- Top of an oil-filled shock absorber: hangs it on the frame and links the cylinder to an oil reservoir beside it.
- Datum: centre of the top eye; distances run down the shock.
- Frame: a fixed 5.8 mm ball on a horizontal pin. The cap must tilt on it and come off for service. On the front shocks a screw on a 6.6 mm boss of the frame stands level with the ball, 16 mm to the reservoir's side; the cap must pass under it.
- Cylinder: M12 x 0.75 thread from 12 mm down. Above it a plain 11 mm nose with a 9 mm bore ends at 9.3 mm. An O-ring 9 x 1 seals its end.
- Reservoir: parallel, 17 mm to the side, shoulder at 18 mm, M6 x 0.75 stud, with an O-ring 5 x 1 on its 5 mm neck. Between neck and shoulder lies a 6.5 mm land, 1 mm long.
- Air must be let out after filling.
- Load 190 N along the shock; oil at up to about 3 bar.
- 24,000 a year.

A ball that snaps in and out asks for a plastic that gives. The eye's mouth is about 5.5 mm for a 5.8 mm ball, so I choose unfilled PA6; glass fibre would make it too stiff. Moulding also joins eye, cap and reservoir arm in one piece.

The cylinder's pocket ends in a roof at 8.5 mm. That leaves 0.8 mm above the nose for the 1 mm O-ring, a squeeze of one fifth, and an 8.8 mm spigot keeps the ring in place. Nothing in the cap stops the cylinder at that depth, so it must be set at assembly: screw the cylinder in until the ring touches, then a quarter turn more, which squeezes the ring by 0.19 mm.

A cross passage, 1.7 mm wide at its mouth, links the two oil spaces. The mould's pin leaves it open at the side, where an M2 sealing screw closes it and serves as the bleed.

At the reservoir the O-ring runs in a 6.6 mm bore, behind a lead-in 1 mm long at 18 degrees, so that it is not cut as it enters. Both fine threads are tapped after moulding.

The model, in CadQuery:

```python
"""Shock cap."""

import math
import cadquery as cq

PILOT = {1.6: 1.35, 2: 1.7, 2.5: 2.1, 3: 2.55}  # holes for thread-forming screws
BALL_D = 5.8
EYE_D = 8.8
EYE_W = 3.4
SHOCK_D = 12
SHOCK_BORE = 9
FINE_PITCH = 0.75
CAP_ROOF = 8.5
CAP_END = 17
RESERVOIR_X = 17
RESERVOIR_AT = 18
RESERVOIR_D = 9
RELIEF = 1.5  # at the end of a thread


def rod(d, x, start, end):
    """A cylinder along z at (x, 0), from start to end."""
    return cq.Workplane("XY", origin=(x, 0, start)).circle(d / 2).extrude(end - start)


def eye():
    """A ring about y that snaps over a ball, flared so that the ball can tilt."""
    seat_r, grip = BALL_D / 2 + 0.04, 1
    lip = math.sqrt(seat_r**2 - grip**2)
    ring = (
        cq.Workplane("XY")
        .polyline([(EYE_D / 2, 0), (EYE_D / 2 - 0.15, EYE_W / 2), (0, EYE_W / 2), (0, -EYE_W / 2), (EYE_D / 2 - 0.15, -EYE_W / 2)])
        .close()
        .revolve(360, (0, 0), (0, 1))
        .faces("<Y or >Y")
        .edges()
        .fillet(0.4)
    )
    flare = (
        cq.Workplane("XY")
        .polyline([(0, -2.5), (lip + 1.5, -2.5), (lip - 0.01, -grip), (lip - 0.01, grip), (lip + 1.5, 2.5), (0, 2.5)])
        .close()
        .revolve(360, (0, 0), (0, 1))
    )
    return ring, cq.Workplane("XZ").sphere(seat_r).union(flare)


PASSAGE_Z = -6.4
STUD_SEAL_BORE = 6.6
SEAL_LEAD, SEAL_LEAD_ANGLE, SEAL_LEAD_R = 1, 18, 0.5  # the ring, oiled, enters the cap by a lead-in to ISO 3601-2; a land on the reservoir keeps it beyond
STUD_THREAD_AT = SEAL_LEAD + RELIEF
CAP_SPIGOT = (SHOCK_BORE - 0.2, 1.1)
CAP_THREADS = [(SHOCK_D, RESERVOIR_X * 0, -CAP_END, -CAP_ROOF - 2.25), (6, RESERVOIR_X, STUD_THREAD_AT - RESERVOIR_AT, -CAP_ROOF - 1.15)]  # diameter, place along x, mouth, end


def shock_cap_blank():
    ring, socket = eye()
    body = (
        cq.Workplane("XZ")
        .polyline([(0, -3.2), (1.5, -3.2), (2.4, -4.6), (7.6, -5.4), (7.6, -CAP_END), (0, -CAP_END)])
        .close()
        .revolve(360, (0, 0), (0, 1))
        .edges(cq.selectors.NearestToPointSelector((0, 0, -5.4)))
        .fillet(1.2)
    )
    web = cq.Workplane("XZ").polyline([(-3.4, -2), (3.4, -2), (5, -5.6), (-5, -5.6)]).close().extrude(1.2, both=True)
    passage = cq.Workplane("YZ", origin=(0, 0, PASSAGE_Z - 0.2)).circle(2.7).extrude(RESERVOIR_X + 6.5)
    reservoir = rod(RESERVOIR_D, RESERVOIR_X, -RESERVOIR_AT, -3.4).faces(">Z").edges().fillet(1.2)
    cap = ring.union(body).union(web).union(passage).union(reservoir).cut(socket)

    for d, x, mouth, _ in CAP_THREADS:
        cap = cap.cut(rod(d - FINE_PITCH, x, mouth, -CAP_ROOF))
    cap = cap.union(rod(CAP_SPIGOT[0], 0, -CAP_ROOF, -CAP_ROOF - CAP_SPIGOT[1]))

    bore, mouth = STUD_SEAL_BORE / 2, STUD_SEAL_BORE / 2 + SEAL_LEAD * math.tan(math.radians(SEAL_LEAD_ANGLE))
    seal_room = (
        cq.Workplane("XZ", origin=(RESERVOIR_X, 0, -RESERVOIR_AT))
        .polyline([(0, 0), (mouth, 0), (bore, SEAL_LEAD), (bore, STUD_THREAD_AT), (0, STUD_THREAD_AT)])
        .close()
        .revolve(360, (0, 0), (0, 1))
        .edges(cq.selectors.NearestToPointSelector((RESERVOIR_X, 0, SEAL_LEAD - RESERVOIR_AT)))
        .fillet(SEAL_LEAD_R)
    )
    cap = cap.cut(seal_room)
    for x in (0, RESERVOIR_X):
        cap = cap.cut(rod(4, x, -CAP_END, PASSAGE_Z + 0.9))
    pilot = (
        cq.Workplane("ZY", origin=(RESERVOIR_X + 7, 0, PASSAGE_Z))
        .circle(PILOT[2] / 2)
        .extrude(RESERVOIR_X + 7, taper=0.5)
    )
    return cap.cut(pilot)


cap = shock_cap_blank()
for thread in CAP_THREADS:
    cap = cap.cut(rod(*thread))

result = cap
```
